Two antennas have to be held at the tail of a quadcopter, between its deck and top plate, which are 35 mm apart. Take the deck's top face, midway between the two tail posts, as datum; y points rearward.

The posts stand at x = ±9.5 and are 6 mm thick at both ends and 5 in the middle. The video antenna weighs about 20 g and is 172 long. It screws onto an SMA jack, and its axis passes through y = 16, z = 20, leaning back 30°. The jack has a 6.35 mm thread and a flange of 16 x 5.7 x 2 with two tapped M2 holes 12.2 apart. It must not turn when the antenna is tightened. Its cable comes from the deck.

The control antenna is a rod 138 long, lying across at y = 11, z = 3.6, with a middle 5 mm thick and 28 long. At its centre is a feed block, 8 mm along the rod and 4 high, which reaches 4.5 forward of the rod's axis; a thin lead runs forward from it to the deck. Expect crashes, sun and rough hands. One per aircraft, 1,000 yearly.

A 172 mm antenna is a long lever in a crash, so the holder should give and spring back. TPU does that, and at 1,000 a year a mould pays. The price is that the antenna sways a little.

Two sleeves slide over the posts. Their bores are 5.8 at the ends and 5.45 in the middle, a push fit on the posts' thick ends. They are 35.4 high, so the two plates nip them by 0.4, and no screws are needed.

Behind them a 5 mm shelf slopes at 30°. The jack comes from below. Its flange lies in a channel 5.8 mm wide and 2 deep, which stops it turning, and two M2 screws hold it. The hollow underneath is open front and back for the cable, and takes the rod's feed block and lead.

The rod snaps in from below through a 4.2 mm mouth. A half-round saddle on each side takes a cable tie, and a bead at its end keeps the tie on. Side walls of 2.4 mm have 1° of draft.

CAD program (build123d, mm):

```python
"""Antenna holder."""

import math
from functools import cache
from build123d import *

ARM_T = 7
MAIN_T = 3
BAY = 35
FOOT_H = 8
Z_ARM = FOOT_H
Z_ARM_TOP = Z_ARM + ARM_T
Z_DECK = Z_ARM_TOP + MAIN_T
M2_CLEAR = 2.2
TAIL_POST = (9.5, 98)
STANDOFF_D = 6
MAST_FOOT = (114, Z_DECK + 20)
MAST_LEAN = 30
FLANGE_L, FLANGE_W, FLANGE_T, FLANGE_PITCH = 16, 5.7, 2, 12.2  # standard two-hole SMA flange
DIPOLE_AT = (109, Z_DECK + 3.6)
DIPOLE_HUB = (5, 28)
HOLDER_SLEEVE_D, HOLDER_W, HOLDER_WALL, HOLDER_END, HOLDER_DRAFT, HOLDER_MOUTH = 10.4, 17.6, 2.4, 123, 1, 4.2
HOLDER_BORE, HOLDER_WAIST, HOLDER_H = STANDOFF_D - 0.2, STANDOFF_D - 0.55, BAY + 0.4  # a push fit on the standoffs' ends, nipped between the plates
HOLDER_SHELF_Y, SHELF_T, SHELF_HOLE, SHELF_CHANNEL = 104.5, 3, 6.4, FLANGE_W + 0.1
SADDLE_D = 8.2
SADDLE_END = 13.6
SADDLE_BEAD = (9.6, 1)
UP = (Align.CENTER, Align.CENTER, Align.MIN)


def pair(x, y):
    return [(x, y), (-x, y)]


MAST = Plane((0, *MAST_FOOT), x_dir=(1, 0, 0), z_dir=(0, math.sin(math.radians(MAST_LEAN)), math.cos(math.radians(MAST_LEAN))))
SHELF = Plane((0, MAST_FOOT[0], MAST_FOOT[1] - Z_DECK), x_dir=MAST.x_dir, z_dir=MAST.z_dir)
FLANGE_HOLES = [(0, way * FLANGE_PITCH / 2) for way in (-1, 1)]


def holder_room(width, shelf):
    """The hollow under a shelf of that thickness, open to the front, the back and below."""
    with BuildPart() as room:
        with BuildSketch(Plane.XY):
            with Locations((0, HOLDER_END - 10)):
                Rectangle(width, 50)
        extrude(amount=BAY, taper=HOLDER_DRAFT)
        with BuildSketch(SHELF.offset(-shelf)):
            with Locations((0, 20 + (HOLDER_SHELF_Y - MAST_FOOT[0]) / MAST.y_dir.Y + shelf * math.tan(math.radians(MAST_LEAN)))):
                Rectangle(HOLDER_W, 40)
        extrude(amount=BAY, dir=(0, 0, 1), mode=Mode.SUBTRACT)
    return room.part


@cache
def make_antenna_holder():
    """Stands on the deck: z = 0 is its foot. The tail posts are at y = 98 here, which is the brief's y = 0."""
    lean = math.tan(math.radians(HOLDER_DRAFT))
    dipole_z = DIPOLE_AT[1] - Z_DECK
    with BuildPart() as holder:
        with BuildSketch():
            with Locations((0, (TAIL_POST[1] + HOLDER_END) / 2)):
                Rectangle(HOLDER_W, HOLDER_END - TAIL_POST[1])
        extrude(amount=BAY, taper=HOLDER_DRAFT)
        split(bisect_by=SHELF, keep=Keep.BOTTOM)
        for diameter, start, length in ((SADDLE_D, 0, SADDLE_END), (SADDLE_BEAD[0], SADDLE_END - SADDLE_BEAD[1], SADDLE_BEAD[1])):  # a saddle on each side, to which the dipole is tied
            for side in (1, -1):
                with BuildSketch(Plane.YZ.offset(side * start)):
                    with Locations((DIPOLE_AT[0], dipole_z)):
                        Circle(diameter / 2)
                        Rectangle(diameter, diameter, align=(Align.CENTER, Align.MAX), mode=Mode.SUBTRACT)
                extrude(amount=side * length)
        add(holder_room(HOLDER_W - 2 * HOLDER_WALL, SHELF_T + FLANGE_T), mode=Mode.SUBTRACT)
        with BuildSketch(SHELF.offset(-SHELF_T)):  # the channel that keys the jack's flange
            Rectangle(SHELF_CHANNEL, 2 * FLANGE_L)
        extrude(amount=2 * FLANGE_T, dir=(0, 0, -1), mode=Mode.SUBTRACT)
        with BuildSketch(SHELF):
            Circle(SHELF_HOLE / 2)
            with Locations(*FLANGE_HOLES):
                Circle(M2_CLEAR / 2)
        extrude(amount=-SHELF_T - FLANGE_T, mode=Mode.SUBTRACT)
        with Locations(*pair(*TAIL_POST)):
            Cone(HOLDER_SLEEVE_D / 2, HOLDER_SLEEVE_D / 2 - lean * HOLDER_H / 2, HOLDER_H, align=UP)
            Cone(HOLDER_BORE / 2, HOLDER_WAIST / 2, HOLDER_H / 2, align=UP, mode=Mode.SUBTRACT)
            with Locations((0, 0, HOLDER_H / 2)):
                Cone(HOLDER_WAIST / 2, HOLDER_BORE / 2, HOLDER_H / 2, align=UP, mode=Mode.SUBTRACT)
        with BuildSketch(Plane.YZ):  # the dipole snaps in from below
            with Locations((DIPOLE_AT[0], dipole_z)):
                Circle(DIPOLE_HUB[0] / 2)
            with Locations((DIPOLE_AT[0], 0)):
                Polygon((-DIPOLE_HUB[0] / 2 - 0.3, 0), (DIPOLE_HUB[0] / 2 + 0.3, 0), (HOLDER_MOUTH / 2, dipole_z - 1.4), (HOLDER_MOUTH / 2, dipole_z), (-HOLDER_MOUTH / 2, dipole_z), (-HOLDER_MOUTH / 2, dipole_z - 1.4), align=None)
        extrude(amount=HOLDER_W, both=True, mode=Mode.SUBTRACT)
    return holder.part


result = make_antenna_holder()
```
